A small racing car, 1.2 kg on four wheels, needs a tyre that grips smooth floors and printed track mats. It runs indoors at up to 4 m/s.

Sizes are about the wheel's middle plane. The rim is 26 mm wide and 52 mm across its lips. Each bead seat is 49.2 mm across and runs from 8.7 to 11 mm either side of the middle. A soft foam ring, 59.6 mm across and 14 wide, fills the inside and carries the crown. The axle must run 33 mm above the floor, and steering clearance limits the tyre to 28 mm wide.

It goes on by hand, without glue, and must come off the same way. We use 8,000 a year.

Natural rubber gives the grip and stretches far enough to go on without glue. It is pressed round a core and stripped off it.

The beads have a 47.7 mm bore, so they sit on the 49.2 mm seat with 3 % stretch and hold by their own pull. To pass the 52 mm lip they stretch 9 %, which hands can manage.

Outside, the tyre is 66 mm across for the 33 mm axle height, and just under 27 mm wide. The crown is 2.1 mm thick under a tread 0.9 mm high, and its inside follows the foam ring, which supports it. The side walls are also about 2 mm.

The tread repeats 24 times. The shoulder ribs on the two sides are shifted opposite ways by 30 % of a pitch, so they meet the floor in turn. Three fine grooves ring each side wall.

The part in build123d (millimetres):

```python
"""Tyre."""

from build123d import *

SIDES = (1, -1)
TYRE_R = 33
RIM_R = 26
RIM_HALF = 13
BEAD_R = 24.6
LIP_Z = 11
BEAD_GRIP = 0.75  # the tyre's beads are stretched 3% onto the rim
TREAD_PITCHES, TREAD_DEEP, TREAD_STAGGER = 24, 0.9, 30
WALL_RINGS, WALL_RING_R = [(26.9, 13.1), (27.7, 13.35), (28.5, 13.5)], 0.25
SHOULDER_RIB = [(13.5, -3.7), (7.4, -3.7), (6.5, -2.7), (6.5, 2.7), (7.4, 3.7), (13.5, 3.7), (13.5, 2.5), (7.8, 2.5), (7.8, -2.5), (13.5, -2.5)]
SHOULDER_CORE = [(13.5, -1.6), (8.7, -1.6), (8.7, 1.6), (13.5, 1.6), (13.5, 0.4), (10, 0.4), (10, -0.4), (13.5, -0.4)]
CENTRE_BLOCK = [(4.1, -3.6), (5.7, -1.8), (5.4, 3.6), (-1.2, 3.6), (-0.4, 0.5), (2.6, 0.5)]
CENTRE_SIPE = [(3.8, -1.4), (4.6, -1.4), (4.4, 2.5), (0.3, 2.5), (0.3, 1.7), (3.6, 1.7)]
INSERT_R = 29.8


def tread_pitch():
    """The ribs and blocks of one pitch of the tread, on the side +x."""
    top, turn = TYRE_R, 360 / TREAD_PITCHES
    with BuildPart() as crown:
        with BuildSketch(Plane.XZ):
            with BuildLine():
                ThreePointArc((top - 0.5, -10.3), (top, 0), (top - 0.5, 10.3))
                for way in SIDES:
                    ThreePointArc((top - 0.5, way * 10.3), (top - 1.1, way * 12.1), (top - 2.9, way * 13))
                Polyline((top - 2.9, 13), (top - 2.2, 10), (top - 2.2, -10), (top - 2.9, -13))
            make_face()
        revolve(axis=Axis.Z)
    blocks = []
    for way in SIDES:
        face = Plane((top - 4, 0, 0), x_dir=(0, 0, way), z_dir=(1, 0, 0))
        with BuildPart() as row:
            with BuildSketch(face):
                Polygon(*CENTRE_BLOCK, align=None)
                Polygon(*CENTRE_SIPE, align=None, mode=Mode.SUBTRACT)
            extrude(amount=5)
            with BuildSketch(Rot(0, 0, way * turn * TREAD_STAGGER / 100) * face.location):
                Polygon(*SHOULDER_RIB, align=None)
                Polygon(*SHOULDER_CORE, align=None)
            extrude(amount=5)
            add(crown.part, mode=Mode.INTERSECT)
        blocks += row.solids()
    return blocks


def carcass_sketch():
    """The tyre's section under the tread: crown, shoulders, ringed side walls and beads."""
    base = TYRE_R - TREAD_DEEP
    with BuildSketch(Plane.XZ) as sketch:
        with BuildLine():
            ThreePointArc((base - 0.5, -10.2), (base, 0), (base - 0.5, 10.2))
            ThreePointArc((INSERT_R - 0.2, -10), (INSERT_R + 0.2, 0), (INSERT_R - 0.2, 10))
            for way in SIDES:
                ThreePointArc((base - 0.5, way * 10.2), (base - 1, way * 12.1), (base - 2.3, way * 13.3))
                ThreePointArc((base - 2.3, way * 13.3), (RIM_R + 1.8, way * 13.3), (RIM_R + 0.1, way * 12.6))
                bead = [(RIM_R + 0.1, 12.6), (RIM_R + 0.1, LIP_Z + 0.1), (BEAD_R - BEAD_GRIP, LIP_Z - 0.1), (BEAD_R - BEAD_GRIP, 8.8), (RIM_R + 0.2, 8.8), (RIM_R + 2, 11.2), (INSERT_R - 0.2, 10)]
                Polyline(*[(r, way * z) for r, z in bead])
        make_face()
        with Locations([(r, way * z) for r, z in WALL_RINGS for way in SIDES]):
            Circle(WALL_RING_R, mode=Mode.SUBTRACT)
    return sketch.sketch


def tyre_sector():
    """One pitch of the tyre, from the plane y = 0 on."""
    blocks, turn = tread_pitch(), 360 / TREAD_PITCHES
    with BuildPart() as part:
        with PolarLocations(0, 2, 0, 2 * turn):
            add(blocks)
        with BuildSketch(Plane.XZ):
            with Locations((TYRE_R, 0)):
                Rectangle(TYRE_R, 4 * RIM_HALF)
        revolve(axis=Axis.Z, revolution_arc=turn, mode=Mode.INTERSECT)
        revolve(carcass_sketch(), Axis.Z, turn)
    return part.part


sector = tyre_sector()
count = TREAD_PITCHES

turn = 360 / TREAD_PITCHES
lies_in = lambda face, plane: all(abs(plane.to_local_coords(Vector(v)).Z) < 1e-4 for v in face.vertices()) and face.geom_type == GeomType.PLANE
first, last = ([face for face in sector.faces() if lies_in(face, Plane.XZ.rotated((0, 0, angle)))] for angle in (0, turn))
faces = [Rot(0, 0, k * turn) * face for face in sector.faces() if face not in first + last for k in range(count)]
ends = first + [Rot(0, 0, (count - 1) * turn) * face for face in last] if count < TREAD_PITCHES else []

result = Solid(Shell(faces + ends))
```
